After each wafer a turning stone cleans the grinder's empty chuck. The stone's carrier floats, so that it lies flat. This hub sits on the gear motor's shaft and drives the carrier.

Measure downward from the motor's face. The mounting arm fills the first 10 mm. The shaft is 8 mm in diameter and 30 mm long, with a flat 3 mm from its axis that begins at 14 mm.

Three shoulder screws stand up from the carrier on a 56 mm circle. Each has a shoulder 6 mm in diameter and 20 mm long and a 10 mm head, from which the carrier hangs. It must float 4 mm, and its top is 52 mm from the motor's face when it hangs. A spring 12 mm across, 30 mm long when free and 22 mm when the carrier hangs, pushes it down; 9 mm of the spring sit in the carrier.

Speed is 300 rpm, torque 1 N m at most. Water and silicon slurry splash here. 120 a year.

The hub has to pass on torque yet leave the carrier free to rise and tilt, so the shoulder screws slide in it and drive at the same time. I turn it from 6061-T6 and anodise it against the slurry.

The shoulders are 20 mm long and the float is 4 mm, so the disc is 16 mm thick. It is 72 mm across, enough for the screws' heads to bear fully. The holes are 6.2 mm, and their 0.2 mm of play lets the stone settle flat. At 1 N m each pin pushes with only 1 / (3 x 0.028) = 12 N.

The hub begins at 14 mm, where the shaft's flat begins and 4 mm clear of the arm. It is 22 mm across. From there to the flat is 8 mm, so an M4 x 8 set screw ends flush outside.

In the lower face a pocket 13 mm across and 9 mm deep holds the spring. The 8.03 mm shaft bore leaves a shoulder there for its end coil.

CAD program (CadQuery, mm):

```python
"""Stone hub. z runs down from the motor's face, so the hub stands upside down here. Three pins slide in it and drive the stone's carrier."""

import cadquery as cq

RUN = 0.2  # running play in bought units
SNUG = 0.03  # play of ground pilots and reamed hubs
EDGE = 0.5  # broken edges
ARM_T = 16
FLOAT_PIN_D = 6  # ISO 7379
PAD_SPRING_SEAT = (13, 9)  # diameter, depth
SET_SCREW_Z = 22
HUB_CLEAR = 14
SCRUB_SHAFT_D = 8
SCRUB_HUB_D = 22
STONE_HUB = (72, 32)  # diameter, and where its disc begins, from the motor's face
STONE_PCD = 56

(d, back), (seat, deep), bore = STONE_HUB, PAD_SPRING_SEAT, SCRUB_SHAFT_D + SNUG

part = (
    cq.Workplane("XY", origin=(0, 0, back))
    .circle(d / 2)
    .extrude(ARM_T)
    .edges("%CIRCLE")
    .chamfer(EDGE)
    .faces("<Z")
    .workplane()
    .circle(SCRUB_HUB_D / 2)
    .extrude(back - HUB_CLEAR)
    .faces("<Z")
    .edges()
    .chamfer(EDGE)
    .faces(">Z")
    .workplane()
    .cboreHole(bore, seat, deep)
    .faces(">Z")
    .workplane()
    .polarArray(STONE_PCD / 2, 60, 360, 3)
    .hole(FLOAT_PIN_D + RUN)
)
set_screw = cq.Workplane("YZ", origin=(SCRUB_HUB_D / 2, 0, SET_SCREW_Z)).circle(4 / 2).extrude(-9)

result = part.cut(set_screw)
```
